Two screws that close a toy robot's right thigh enter from its outer side, level with the hip. A black plate is wanted to hide them. Origin: the hip's axis; y back, z up.
- The screw heads are 4.2 mm across, sunk in wells of about 5 mm, at y 6.9, z 9.9 and y 6.9, z −9.9.
- The thigh's surface there is a dome about 37 mm wide, which stands 16 mm off the thigh's seam at the hip.
- The thigh has two holes of about 2.7 mm through its 1.6 mm wall, at y −3, z 5 and y 3, z −2.
- A child must not be able to pick the plate off.
- The thigh isn't opened again after assembly.
- 100,000 a year.

The plate only has to hide and to stay on, so it is a thin ABS cap, injection moulded in black and glued. It is 1.2 mm thick and follows the thigh's dome with a 0.1 mm gap. Its edge stands 1.3 mm proud of the thigh, but the gap under it is too narrow for a fingernail.

The outline is a near-round oval, about 30 mm wide and 31 mm high, set 0.8 mm below the hip's axis. It covers both screw heads and their wells, the upper well's rim with about 0.3 mm to spare. Set 0.5 mm lower, the same oval would leave a thin sliver of that rim showing, about 0.15 mm wide.

Two pegs of 2.6 mm enter the thigh's holes and carry the glue through the wall. They lie 9 mm apart, so the plate can't turn while it sets. They point straight at the seam and not square to the dome, so they come out of the mould in its opening direction.

The part in build123d (millimetres):

```python
"""Right hip plate."""

import math
from bisect import bisect
from functools import cache
from itertools import accumulate
from build123d import *

DRAFT = 0.6
SKIN_DRAFT = 2.5  # sculpted walls lean in from their seam
GAP = 0.1  # between pieces that lie on each other
PEG = 2.6  # glued pegs of the trims
THIGH = ((-39, -10, 20, 11, 5, 3, 3), (-31, -14.5, 22, 14.5, 4, 3, 3), (-18, -17.5, 21.5, 16, 2, 2.8, 2.8), (0, -18.5, 18.5, 16, 0, 2.6, 2.6),
         (9, -16.2, 16.2, 14.3, 0, 2.5, 2.5), (15, -10.8, 10.8, 10, 0, 2.3, 2.3), (18.4, -2.5, 2.5, 2.4, 0, 2, 2))
HIP_PLATE = tuple((15.3 * math.cos(math.radians(a)), 15.8 * math.sin(math.radians(a)) - 0.8) for a in range(0, 360, 30))  # high enough to cover the upper screw's well
HIP_PLATE_PEGS = ((-3, 5), (3, -2))


def OUT(u, v, h): return Vector(h, u, v)


def even(rows, count):
    """Rows at even steps, on curves that pass through the given ones and never overshoot them."""
    steps = [math.hypot(b[0] - a[0], max(abs(v - u) for u, v in zip(a[1:4], b[1:4]))) for a, b in zip(rows, rows[1:])]
    rates = [[(v - u) / h for u, v in zip(a, b)] for a, b, h in zip(rows, rows[1:], steps)]
    slopes = [rates[0], *([2 * p * q / (p + q) if p * q > 0 else 0 for p, q in zip(a, b)] for a, b in zip(rates, rates[1:])), rates[-1]]
    ends, out = [0, *accumulate(steps)], []
    for i in range(count):
        s = i * ends[-1] / (count - 1)
        k = min(bisect(ends, s), len(steps)) - 1
        t, h = (s - ends[k]) / steps[k], steps[k]
        out.append([(1 + 2 * t) * (1 - t) ** 2 * a + t * (1 - t) ** 2 * h * p + t * t * (3 - 2 * t) * b + t * t * (t - 1) * h * q
                    for a, b, p, q in zip(rows[k], rows[k + 1], slopes[k], slopes[k + 1])])
    return out


def arch(row, count=14):
    """Points of one half section: at height v it spans u0 to u1 and stands `high` over the seam at `crest`; n0 and n1 say how full its flanks are (2: an ellipse). It runs one point past the seam."""
    v, u0, u1, high, crest, n0, n1 = row
    slope, fine, points = math.tan(math.radians(SKIN_DRAFT)), [], []
    for k in range(201):
        t = k * math.pi / 200
        half, n = (u0 - crest, n0) if k < 100 else (u1 - crest, n1)
        r = (abs(math.cos(t)) ** n + abs(math.sin(t)) ** n) ** (-1 / n)
        h = high * r * math.sin(t)
        fine.append((crest + (half - math.copysign(slope * h, half)) * r * abs(math.cos(t)), h))
    run = [0, *accumulate(math.dist(a, b) for a, b in zip(fine, fine[1:]))]
    for k in range(count + 1):
        s = run[-1] * k / count
        i = min(bisect(run, s), 200) - 1
        points.append([a + (b - a) * (s - run[i]) / (run[i + 1] - run[i]) for a, b in zip(fine[i], fine[i + 1])])
    past = [(u + 2 * way * slope * h, -h) for (u, h), way in ((points[1], -1), (points[-2], 1))]
    return [(u, v, h) for u, h in (past[0], *points, past[1])]


@cache
def skin(view, rows, grow=0.0, count=24):
    """A smooth half body lofted through rows, its surface moved out by grow (in, if negative)."""
    grid = [[view(*p) for p in arch(row)] for row in even(rows, count)]
    last, wide, wires = count - 1, len(grid[0]) - 1, []

    def normal(i, j):
        return (grid[min(i + 1, last)][j] - grid[max(i - 1, 0)][j]).cross(grid[i][min(j + 1, wide)] - grid[i][max(j - 1, 0)]).normalized()

    out = grow * math.copysign(1, normal(count // 2, wide // 2).dot(view(0, 0, 1) - view(0, 0, 0)))
    for i, line in enumerate(grid):
        points = [p + normal(i, j) * out for j, p in enumerate(line)]
        if i in (0, last):  # the end sections stay flat
            square = (line[wide // 2] - line[0]).cross(line[wide] - line[0]).normalized()
            level = sum(p.dot(square) for p in points) / len(points)
            points = [p + square * (level - p.dot(square)) for p in points]
        wires.append(Wire([Edge.make_spline(points, parameters=list(range(wide + 1))), Edge.make_line(points[-1], points[0])]))
    return Solid.make_loft(wires)


def prism(view, outline, h0, h1, grow=0.0, draft=DRAFT):
    """An outline, grown by `grow` at h0 and drawn up to h1, where it is smaller by its draft (larger, if negative). Points (u, v) lie on curves; (u, v, 0) is a corner."""
    flat = [Vector(p[0], p[1]) for p in outline]
    count = len(flat)
    turn = math.copysign(1, sum(flat[k - 1].cross(flat[k]).Z for k in range(count)))
    sides = [(flat[(k + 1) % count] - flat[k]).normalized().cross(Vector(0, 0, turn)) for k in range(count)]
    mitres = [(sides[k - 1] + sides[k]) / (1 + sides[k - 1].dot(sides[k])) for k in range(count)]
    corners, rims = [k for k in range(count) if len(outline[k]) == 3], []
    for h, by in ((h0, grow), (h1, grow - (h1 - h0) * math.tan(math.radians(draft)))):
        points, edges = [view((p + m * by).X, (p + m * by).Y, h) for p, m in zip(flat, mitres)], []
        for a, b in zip(corners, corners[1:] + [corners[0] + count]) if corners else [(0, count)]:
            run = [points[k % count] for k in range(a, b + 1)]
            steps = [0, *accumulate((flat[(k + 1) % count] - flat[k % count]).length for k in range(a, b))]
            edges.append(Edge.make_line(*run) if len(run) == 2 else Edge.make_spline(run if corners else run[:-1], periodic=not corners, parameters=steps))
        rims.append(edges)
    walls = [Face(Wire.make_polygon([a @ 0, a @ 1, b @ 1, b @ 0])) if a.geom_type == GeomType.LINE else Face.make_surface_from_curves(a, b) for a, b in zip(*rims)]
    return Solid(Shell([*walls, *(Face(Wire(edges)) for edges in rims)]))


def post(view, at, d, h0, h1, draft=DRAFT):
    """A round pin, boss or hole of diameter d at h0, drafted like a prism."""
    plane = Plane(view(*at, h0), z_dir=view(*at, h1) - view(*at, h0))
    if not draft:
        return Solid.make_cylinder(d / 2, abs(h1 - h0), plane)
    return Solid.make_cone(d / 2, d / 2 - (h1 - h0) * math.tan(math.radians(draft)), abs(h1 - h0), plane)


@cache
def make_left_hip_plate():
    with BuildPart() as plate:
        add(skin(OUT, THIGH, 1.3))
        add(prism(OUT, HIP_PLATE, 0, 25), mode=Mode.INTERSECT)
        add(skin(OUT, THIGH, GAP) - [post(OUT, at, PEG, 12.5, 25, 0) for at in HIP_PLATE_PEGS], mode=Mode.SUBTRACT)
    return plate.part


piece = make_left_hip_plate()

with BuildPart() as other:
    add(mirror(piece, Plane.YZ, mode=Mode.PRIVATE))

result = other.part
```
